- One of three equal loops, 120° apart, that make a circularly polarised 5.8 GHz antenna on a racing quadcopter; 18,000 a year.
- Electrical length: one wavelength, 52 mm, of which about 2 mm is the way through the two joints below.
- Datum: the antenna's centre line, at the height of the loop's lower leg.
- Lower end: soldered flat on a ring of 4.6 mm outside diameter, starting 1.2 mm from the centre line and running straight outward.
- Upper end: soldered into a bead of 2.6 mm diameter, centred on the centre line 3.2 mm up.
- The loop's plane leans 55° from level.
- It must keep its shape in flight, and the pilot should be able to bend it back after a crash.

Length matters most, because it sets the frequency. The bent wire measures 49.8 mm along its centre, and the joints add the rest of the 52 mm.

I use copper wire of 0.8 mm. It solders well, stands by itself, and can be bent back by hand. A bender forms it in one pass: a straight of 12.4 mm, a tight bend of 96°, a wide arc of 80° at 15.5 mm radius, another tight bend of 98°, and 10.7 mm back to the centre. Both tight bends have a 1.5 mm radius, so they share one tool.

A loop bent wholly in its leaning plane would end about 1.9 mm from the bead's centre and miss a bead of 1.3 mm radius. So the wire is turned by 8° before the last bend, which brings its end into the bead. All three loops are the same piece, set round at 120°.

CAD program (FreeCAD, mm):

```python
"""Antenna lobe."""

import FreeCAD as App
import Part
from FreeCAD import Vector
from math import cos, radians, sin

WIRE_D = 0.8
LOBE_START = 1.2
LOBE_LEAN = 55.0
LOBE = [("FEED", 12.4), ("BEND", 96, 1.5), ("BEND", 80, 15.5), ("TURN", 8), ("BEND", 98, 1.5), ("FEED", 10.7)]  # with ring and bead, one wavelength of 52 mm


def polar(radius, angle, across=0.0):
    """The point at a radius along a direction, and so far to the left of it."""
    c, s = cos(radians(angle)), sin(radians(angle))
    return radius * c - across * s, radius * s + across * c


LOBE_HEADING, LOBE_TOWARD = Vector(1, 0, 0), Vector(0, *polar(1, LOBE_LEAN))


def lobe_path():
    at, heading, toward, edges = Vector(LOBE_START, 0, 0), LOBE_HEADING, LOBE_TOWARD, []
    for word, amount, *radius in LOBE:
        if word == "TURN":
            toward = App.Rotation(heading, amount).multVec(toward)
            continue
        if word == "FEED":
            end = at + heading * amount
            edges.append(Part.LineSegment(at, end).toShape())
        else:
            a = radians(amount)
            middle, end = [at + (heading * sin(t) + toward * (1 - cos(t))) * radius[0] for t in (a / 2, a)]
            edges.append(Part.Arc(at, middle, end).toShape())
            heading, toward = heading * cos(a) + toward * sin(a), toward * cos(a) - heading * sin(a)
        at = end
    return Part.Wire(edges)


profile = Part.Wire(Part.Circle(Vector(LOBE_START, 0, 0), LOBE_HEADING, WIRE_D / 2).toShape())
lobe = lobe_path().makePipeShell([profile], True, False)

result = lobe
Part.show(result)
```
